In a mower wheel that can slide sideways, eight free rollers form each row of the tread, and this piece is one half of the frame that holds them; its twin closes on it in the plane of the rollers' pins. About the wheel's axis, the pins lie at 69 mm radius, 45 degrees apart; they are 4 mm thick and 55 mm long, with rollers of up to 32 mm diameter, 38 mm long on cores of 38.8. The frame fits over a 78 mm drum and is held by four M4 screws at 46 mm radius, against eight lugs that end 7.5 mm from the pins' plane. A wheel has two rows, turned by half a pitch on the same lugs, and one roller may carry 86 N in mud and wet grass. The mower uses eight halves, so 400,000 a year.

With 400,000 a year, one mould must serve every position. Both halves are the same piece: each has half of every pin's groove, and two laid face to face trap the pins without any other fastening.

The rows stand half a pitch apart on the same lugs, so I give the ring 16 screw holes where one row uses four. Either row then fits.

Glass-filled nylon PA6-GF30 is stiff and stands wet soil. Each roller has a gap of 39.4 mm, which leaves 0.3 mm at each end of its core, enough to turn while dirt falls out. Beyond the gap 7.8 mm of pin lie in the frame at each end. Half of 86 N on 7.8 x 4 mm is 1.4 MPa.

The half is 7.5 mm thick, as the lugs require. A channel 5 mm deep hollows the ring between the screw holes and leaves walls of 1.65 to 2.5 mm, the thinnest beside the holes. Round the pins' grooves, and between the screw holes and the bore, the nylon stays about 4.5 mm thick. These lumps cool last and can still sink or warp the piece, so the mould must hold them under pressure until they set, and the first mouldings must be checked for flat faces and true grooves.

The part in CadQuery (millimetres):

```python
"""Roller star. Half of a roller carrier; two lie face to face on z = 0, and the rollers' middles lie on x and every 45 degrees from it."""

from math import radians, tan
import cadquery as cq

WHEEL_R = 85
ROLLERS = 8
ROLLER_R = 16
ROLLER_LENGTH = 38
ROLLER_CIRCLE = WHEEL_R - ROLLER_R
ROLLER_PIN_D = 4
STAR_R, STAR_HEIGHT, STAR_HEAD_R = 51, 7.5, 6.5
HUB_R = 39
LUG_CIRCLE = 46
LUGS = 8
LUG_START = 90 / LUGS


def slope(angle):
    return tan(radians(angle))


def around(body, count, start=0):
    """Copies of a body, turned about z."""
    return cq.Workplane("XY").polarArray(0, start, 360, count).eachpoint(lambda loc: body.val().moved(loc))


def star_sector():
    reach = 2 * ROLLER_CIRCLE
    half = reach * slope(180 / ROLLERS)
    return cq.Workplane("XY").polyline([(0, 0), (reach, -half), (reach, half)]).close().extrude(STAR_HEIGHT)


def pin_line(d):
    return cq.Workplane("XZ", origin=(ROLLER_CIRCLE, 0, 0)).circle(d / 2).extrude(40, both=True)


gap = ROLLER_LENGTH / 2 + 0.7
flare = 2 * STAR_HEIGHT * slope(1)

star = (
    cq.Workplane("XY")
    .polygon(ROLLERS, 2 * ROLLER_CIRCLE, circumscribed=True)
    .extrude(4)
    .union(around(pin_line(2 * STAR_HEAD_R).intersect(star_sector()), ROLLERS))
    .union(cq.Workplane("XY").circle(STAR_R + 0.3).extrude(STAR_HEIGHT, taper=2))
)

# roller windows, wider towards the top
x0, x1 = ROLLER_CIRCLE - ROLLER_R - 1, WHEEL_R + 10
foot = cq.Sketch().rect(x1 - x0, 2 * gap).vertices().fillet(4)
top = cq.Sketch().rect(x1 - x0 + flare, 2 * gap + flare).vertices().fillet(4 + flare / 2)
window = (
    cq.Workplane("XY", origin=((x0 + x1) / 2, 0, 0))
    .placeSketch(foot, top.moved(cq.Location(cq.Vector(0, 0, STAR_HEIGHT))))
    .loft(ruled=True)
)
star = star.cut(around(window, ROLLERS))
star = star.cut(around(pin_line(ROLLER_PIN_D).intersect(star_sector()), ROLLERS))

# hub bore
star = star.cut(cq.Workplane("XY").circle(HUB_R + 0.3).extrude(STAR_HEIGHT, taper=-1))

# channel, interrupted by the lugs
lug = (
    cq.Workplane("XY", origin=((HUB_R + STAR_R) / 2, 0, 0))
    .rect(STAR_R - HUB_R, 7.8)
    .workplane(offset=STAR_HEIGHT)
    .rect(STAR_R - HUB_R + flare, 7.8 + flare)
    .loft(ruled=True)
)
channel = (
    cq.Workplane("XZ")
    .polyline([(HUB_R + 2.4, 0), (STAR_R - 1.8, 0), (STAR_R - 2, STAR_HEIGHT - 2.5), (HUB_R + 2.6, STAR_HEIGHT - 2.5)])
    .close()
    .revolve(360, (0, 0, 0), (0, 1, 0))
    .cut(around(lug, 2 * LUGS, LUG_START))
)
star = star.cut(channel)

holes = (
    cq.Workplane("XY")
    .polarArray(LUG_CIRCLE, LUG_START, 360, 2 * LUGS)
    .circle(4.5 / 2)
    .extrude(STAR_HEIGHT, taper=0.5)
)
star = star.cut(holes)

result = star
```
